Two parallel plates, 24.48 mm apart, form the fork that holds the tip wheel of a robot's climbing flipper. This part joins them 98 mm from the wheel's axle and keeps them parallel, and an M5 jack screw presses on it midway between the plates to tension the belt, with up to 400 N. Each plate has a countersunk hole there, through which an M4 screw reaches 5.2 mm past the plate's inner face. The place is dusty, and four are wanted yearly.

The jack needs a flat face to press on, and the plates need two square ends at the right distance. Square bar gives the first as it comes, so the only work is two saw cuts and two threads. I take 10 mm 6061 bar, cut to 24.48 mm.

Seen as a beam with the jack in the middle, it bends with 400 × 24.48 / 4 = 2,450 Nmm. On a section of 10³ / 6 = 167 mm³ that is 15 MPa, far below what the alloy bears.

The M4 threads are 8 mm deep for screws that enter 5.2 mm. Their drill holes stop at 10.1 mm, which leaves 4.3 mm of solid metal in the middle, behind the jack's tip.

The part in build123d (millimetres):

```python
"""Tip tie."""

from functools import cache
from build123d import *

PLATE = 4.76
PITCH = {2.5: 0.45, 3: 0.5, 4: 0.7, 5: 0.8, 6: 1.0}  # ISO 261
FLIPPER_GAP = 34
TIE_W = 10
FORK_GAP = FLIPPER_GAP - 2 * PLATE
OUT = (1, 0, 0)
AHEAD = (0, 1, 0)
UP = (0, 0, 1)
DOWN = (0, 0, -1)
HANGING, STANDING = (Align.CENTER, Align.CENTER, Align.MAX), (Align.CENTER, Align.CENTER, Align.MIN)


def facing(way, x=0.0, y=0.0, z=0.0):
    """A place whose z axis points that way."""
    return Plane((x, y, z), x_dir=AHEAD if way[0] else OUT, z_dir=way).location


def bore(places, d, depth):
    with Locations(*places):
        Cylinder(d / 2, depth, align=HANGING, mode=Mode.SUBTRACT)


def tap(places, size, depth):
    """A blind thread, with the tap drill running on."""
    bore(places, size, depth)
    bore(places, size - PITCH[size], depth + 3 * PITCH[size])


@cache
def make_tip_tie():
    with BuildPart() as part:
        Box(TIE_W, TIE_W, FORK_GAP, align=STANDING)
        tap([facing(DOWN), facing(UP, z=FORK_GAP)], 4, 8)
    return part.part


result = make_tip_tie()
```
